Design the grip by which an operator, often gloved, steers a suspended lifting tool. We need 300 a year, one per tool.

It starts on the outer face of an upright steel clamp plate on the tool's post, 25 mm beside the plate's middle. All sizes run from that point, outward and downward.

- The grip is upright, with its axis 347 mm out.
- A bracket for a dial, 60 mm long, sits on top of the part from 172 to 232 mm out and needs a straight seat.
- Two split collars, bored to suit, sit side by side from 42 to 82 mm out.
- A 6 mm plate with push buttons stands in the upright plane through the grip's axis, square to the outward direction. It joins the grip from 30 to 52 mm and from 354 to 384 mm below.
- Someone may lean on the lower end with 400 N in any direction.
- Indoor use, with frequent knocks.

One length of S235 tube, bent once, gives both the level arm and the grip. A diameter of 28 mm suits a gloved hand.

The worst push on the lower end lies in the handle's own plane, square to the line from there to the clamp plate. That line is 522 mm long, so the tube bends by 400 N × 522 mm = 209 N m at the plate. With a 2.5 mm wall the section modulus is 1,174 mm³ and the stress 178 MPa, below the steel's 235 MPa.

The button plate's upper joint starts only 30 mm below the level arm, so the bend must be tight. At a radius of 50 mm the tube's axis is 4 mm off the plate's plane there. At 84 mm, three diameters, it would be 20 mm off.

The level part stays straight for 297 mm, past the dial's bracket. The grip ends 390 mm down, 6 mm below the lower joint.

CAD program (build123d, mm):

```python
"""Handle tube."""

from build123d import *

POST_W = 60
HANDLE_Y = -385
HANDLE_Z = -432
HANDLE_END = -822
HANDLE_D = 28
HANDLE_T = 2.5
HANDLE_R = 50
CLAMP_T = 8
XP = (1, 0, 0)


def disc(diameter, x=0, y=0):
    return Face(Wire.make_circle(diameter / 2, Plane((x, y, 0))))


def bent_tube(diameter, wall, path):
    section = Face(disc(diameter).outer_wire(), [disc(diameter - 2 * wall).outer_wire()])
    sweep(section.moved(Plane(path @ 0, z_dir=path % 0).location), path)


def elbow_path(run, drop, radius):
    """Along x, then down."""
    start, end = Vector(run - radius, 0, 0), Vector(run, 0, -radius)
    return Wire([Edge.make_line((0, 0, 0), start), Edge.make_tangent_arc(start, XP, end), Edge.make_line(end, (run, 0, -drop))])


HANDLE_FROM = -POST_W / 2 - CLAMP_T
HANDLE_RUN, HANDLE_FALL = HANDLE_FROM - HANDLE_Y, HANDLE_Z - HANDLE_END

with BuildPart() as handle:
    bent_tube(HANDLE_D, HANDLE_T, elbow_path(HANDLE_RUN, HANDLE_FALL, HANDLE_R))

result = handle.part
```
